A safety scanner looks out through a window low in the front skirt of a driverless truck. This part carries it and shields it from above.

Positions are from the scanner's vertical centre line.
- Scanner: 450 g, case 62 x 62 mm, hung by its top. Two M4 threads, 10 mm deep, lie 12 mm ahead of centre and 40 mm apart.
- Its beam lies 67 mm below its top and must run 80 to 95 mm above the floor.
- Skirt: 6 mm steel, outer face 12 mm behind centre. The window is 150 mm wide, with its top edge 166 mm above the floor.
- A closed niche behind has its back wall 34 mm behind centre and its sides 154 mm apart.
- The bumper's front is 44 mm ahead. It is a rubber safety edge, 22 mm deep, on a steel rail.
- A 5 mm lead comes down 55 mm to the right of centre, at the back wall.
- Someone may step on the front edge: 1,000 N.
- 300 a year, in a dry hall.

The scanner needs a flat roof that also stands up to a foot. I use one piece of 12 mm S235, laser cut and welded under the window's top edge, then powder coated with the skirt.

It is 149 mm wide, to slip into the 150 mm window. The front edge lies 36 mm ahead of the scanner's centre, 5 mm beyond the case. A bumper with its front at 44 mm meets a wall first, but that front is soft: once 8 of its 22 mm are squeezed, the visor's steel edge strikes too, be it a wall or a shin. A shorter visor is no cure, as the case itself lies 9 mm ahead of the bumper's steel rail. So I ask the bumper's designer to set it 14 mm further out, on posts longer by as much. Its front then lies 58 mm ahead and its rail 58 - 22 = 36 mm, level with the visor's edge, so the rubber can give all the way before the visor strikes. The visor is drawn for a bumper in that place. The bumper isn't there yet, and must be before the truck is built. The front corners are rounded to 12 mm.

A foot on the edge acts 48 mm from the skirt: 48 N m over 3,576 mm3 is 13 MPa. Strength would allow thinner plate, but 12 mm also puts the beam at 166 - 12 - 67 = 87 mm.

Two 4.5 mm holes take the scanner's screws. They are drilled, being too small to laser cut well in 12 mm plate. A half-round notch of 16 mm diameter in the rear edge lets the lead down beside the case.

CAD program (CadQuery, mm):

```python
"""Visor. The scanner's centre line stands at x = 0, y = -280; ahead is -y, right (seen from the front) is +x, and the underside lies at z = 0."""

import cadquery as cq

SCANNER_WINDOW = (75, 62, 166)
VISOR_T = 12
VISOR_Y = (-316, -250)
SCANNER_SCREWS = ((-20, -292), (20, -292))
VISOR_NOTCH_X, VISOR_NOTCH_D = 55, 16  # in the visor's rear edge, for the scanner's lead
CLEAR = {3: 3.4, 4: 4.5, 5: 5.5, 6: 6.6, 8: 9, 10: 11, 12: 13.5, 16: 17.5}  # ISO 273, medium

half = SCANNER_WINDOW[0] - 0.5
visor = (
    cq.Workplane("XY")
    .moveTo(0, sum(VISOR_Y) / 2)
    .rect(2 * half, VISOR_Y[1] - VISOR_Y[0])
    .extrude(VISOR_T)
    .edges("|Z")
    .edges("<Y")
    .fillet(12)
    .pushPoints(SCANNER_SCREWS)
    .circle(CLEAR[4] / 2)
    .cutBlind(VISOR_T)
    .pushPoints([(VISOR_NOTCH_X, VISOR_Y[1])])
    .circle(VISOR_NOTCH_D / 2)
    .cutBlind(VISOR_T)
)

result = visor
```
